A drone's landing legs splay outward, and on slippery ground they try to slide apart. This part ties a left leg to the right one, near the ground.

It hangs on two level M4 bolts, which point fore and aft and stand 536.7 apart across the machine. Each has up to 6 mm of length left for your part between two 9 mm washers. The bolts are 50 above the ground, over stubble and stones. A hard landing pulls the legs apart with about 155 N at these bolts, and a sideways knock can push them together. The rotors shake the frame at up to 128 Hz. The part gets wet every day and comes off whenever the tank is serviced. There are two on each machine, 600 a year.

Pull alone would let me use a strap, but the legs can also push inward, and a strap would buckle and flap. A 16 x 1.5 tube takes both. On its 68 mm² the pull is 2.3 MPa. Between the bolts it rings at about 142 Hz, above the rotors' 128, though not by much, so a shake test should confirm it.

The ends are pressed flat for 30 mm and pierced 4.5, so no end fittings are needed. Two walls make 3 mm, which fits the length left on the bolts, and bearing there is 155 / (4 x 3) = 13 MPa. The flats come out 24 wide, and the holes lie 9.7 from the ends of the 556 mm tube.

Pressing shut a T6 tube risks cracks at the folds, so it is 6061 in the softer T4 temper, anodised afterwards. Even T4 wants an inside radius of about one wall, 1.5 mm, and these folds have none, so the last 50 mm at each end must be annealed before pressing. Water can get in at the flattened ends, so there is a 3 mm hole underneath, 35 from each end. The flats stand upright, so the hollow reaches 4 mm lower at the folds than in the round tube, and holes in the round part would leave a little water at both ends. At 35 the holes' outer edges open 0.8 above the lowest point, and under 1 mm³ lies below them. The gap narrows to almost nothing at the folds, though, so about a drop can cling there at each end, and has to dry out through the holes. They are drilled after pressing, which would otherwise pull them out of shape.

The model, in FreeCAD:

```python
"""Cross tube. Along X; both ends are pressed flat square to Z, and the drains look toward -Y."""

import math
import FreeCAD as App
import Part
from FreeCAD import Vector


def sin(degrees):
    return math.sin(math.radians(degrees))


CLEAR = {3: 3.4, 4: 4.5, 5: 5.5, 6: 6.6}  # ISO 273 medium
LEG_Y = 111
LEG_SPLAY = 20
LEG_RUN = 492
TEE_BOLT = 32
CROSS_D, CROSS_WALL, CROSS_FLAT, CROSS_EDGE = 16, 1.5, 30, 10  # two tubes, bolted to the legs near the ground, keep them from spreading
CROSS_DRAIN_D, CROSS_DRAIN_AT = 3, 35  # underneath, close to the folds, where the hollow is lowest
CROSS_Y = LEG_Y + (LEG_RUN - TEE_BOLT) * sin(LEG_SPLAY)
CROSS_LEN, CROSS_TAPER = 2 * round(CROSS_Y + CROSS_EDGE), 1.2 * CROSS_D


def on_yz(shape, x=0):
    """Stand a shape drawn on XY on the YZ plane at x, its own x along Y."""
    turn = App.Rotation(Vector(0, 1, 0), Vector(0, 0, 1), Vector(1, 0, 0))
    return shape.transformed(App.Placement(Vector(x, 0, 0), turn).toMatrix())


def tube(d, wall, length):
    outside = Part.makeCylinder(d / 2, length)
    return on_yz(outside.cut(Part.makeCylinder(d / 2 - wall, length)))


r, bore, width = CROSS_D / 2, CROSS_D / 2 - CROSS_WALL, math.pi * (CROSS_D - CROSS_WALL) / 2 + CROSS_WALL
round_len = CROSS_LEN / 2 - CROSS_FLAT - CROSS_TAPER
full, shut = round_len, round_len + CROSS_TAPER

flat = on_yz(Part.makePlane(width, 2 * CROSS_WALL, Vector(-width / 2, -CROSS_WALL, 0)), shut)
outer = Part.makeLoft([on_yz(Part.Wire(Part.makeCircle(r)), full), flat.OuterWire], True)

slit = Part.Ellipse(Vector(0, 0, 0), width / 2 - CROSS_WALL, 0.2).toShape()
hollow = Part.makeLoft([on_yz(Part.Wire(Part.makeCircle(bore)), full), on_yz(Part.Wire(slit), shut)], True)

piece = outer.cut(hollow)
piece = piece.fuse(flat.extrude(Vector(CROSS_FLAT, 0, 0)))
piece = piece.fuse(tube(CROSS_D, CROSS_WALL, round_len))
piece = piece.cut(Part.makeCylinder(CLEAR[4] / 2, 2 * r, Vector(CROSS_Y, 0, -r)))
piece = piece.cut(Part.makeCylinder(CROSS_DRAIN_D / 2, CROSS_D, Vector(CROSS_LEN / 2 - CROSS_DRAIN_AT, 0, 0), Vector(0, -1, 0)))
piece = piece.fuse(piece.mirror(Vector(0, 0, 0), Vector(1, 0, 0)))

result = piece
Part.show(result)
```
